- Five a year, for the boom of a mud-clearing robot.
- Job: the boom's lower main member, from its heel to the nose that carries the cutter head.
- Datum: the centre of the member's rear end; x ahead, z up.
- Side plates: heel plates from x 0 to 100, pads from x 142 to 303 and nose lugs from x 415 lie on its two sides, with inner faces 76.2 mm apart.
- Below: one foot of the tilt cylinder's fork stands on its underside from x 155 to 425.
- Ahead: the folded head's lever, on the middle plane, comes back to x 500 at z +25 and about x 480 at z −25.
- Loads at x 100: 1,930 N m of vertical bending (3,700 N on the head's shoe, 521 mm ahead); separately 820 N m sideways with 600 N m of twist.
- Mud and water get everywhere.

Sideways load on the head twists the boom, so the member is a closed tube. S355 rectangular tube of 76.2 × 50.8 × 6.35 mm fits the plates' spacing without machining. Taken alone, its section modulus of about 19,800 mm³ turns 1,930 N m into 97 MPa. The 600 N m of twist gives 15 MPa of shear: 600,000 / (2 × 3,105 × 6.35).

The 6.35 mm wall also gives the fork's foot and the side plates something solid to weld to.

The tube is 478 mm long on its axis. A square front end long enough to back the nose lugs along the top would strike the folded lever at the bottom. The front is therefore sawn at 35°, leaving the top 36 mm longer than the underside. Both ends stay open, so water drains.

CAD program (OpenSCAD, mm):

```openscad
// Boom box. The origin is the brief's datum, but here z points ahead and y up.

$fn = 96;

BOOM_BOX = [76.2, 50.8];
BOOM_BOX_WALL = 6.35;
BOOM_BOX_R = 9;
BOOM_BOX_X = [1245, 1723];
BOOM_BOX_BEVEL = 35;

module rounded_rectangle(size, radius) {
    offset(r = radius)
        square([size.x - 2 * radius, size.y - 2 * radius], center = true);
}

// It lies along z. Each end is sawn through the axis; a bevel moves its +y side along z.
module box_tube(size, wall, radius, length, bevels = [0, 0]) {
    y = size.y;
    rise = [for (angle = bevels) y * tan(angle)];

    intersection() {
        translate([0, 0, -y])
            linear_extrude(length + 2 * y)
                difference() {
                    rounded_rectangle(size, radius);
                    rounded_rectangle([for (side = size) side - 2 * wall], radius - wall);
                }
        rotate([90, 0, 90])
            linear_extrude(2 * size.x, center = true)
                polygon([
                    [-y, -rise[0]],
                    [y, rise[0]],
                    [y, length + rise[1]],
                    [-y, length - rise[1]]
                ]);
    }
}

box_tube(BOOM_BOX, BOOM_BOX_WALL, BOOM_BOX_R, BOOM_BOX_X[1] - BOOM_BOX_X[0], [0, BOOM_BOX_BEVEL]);
```
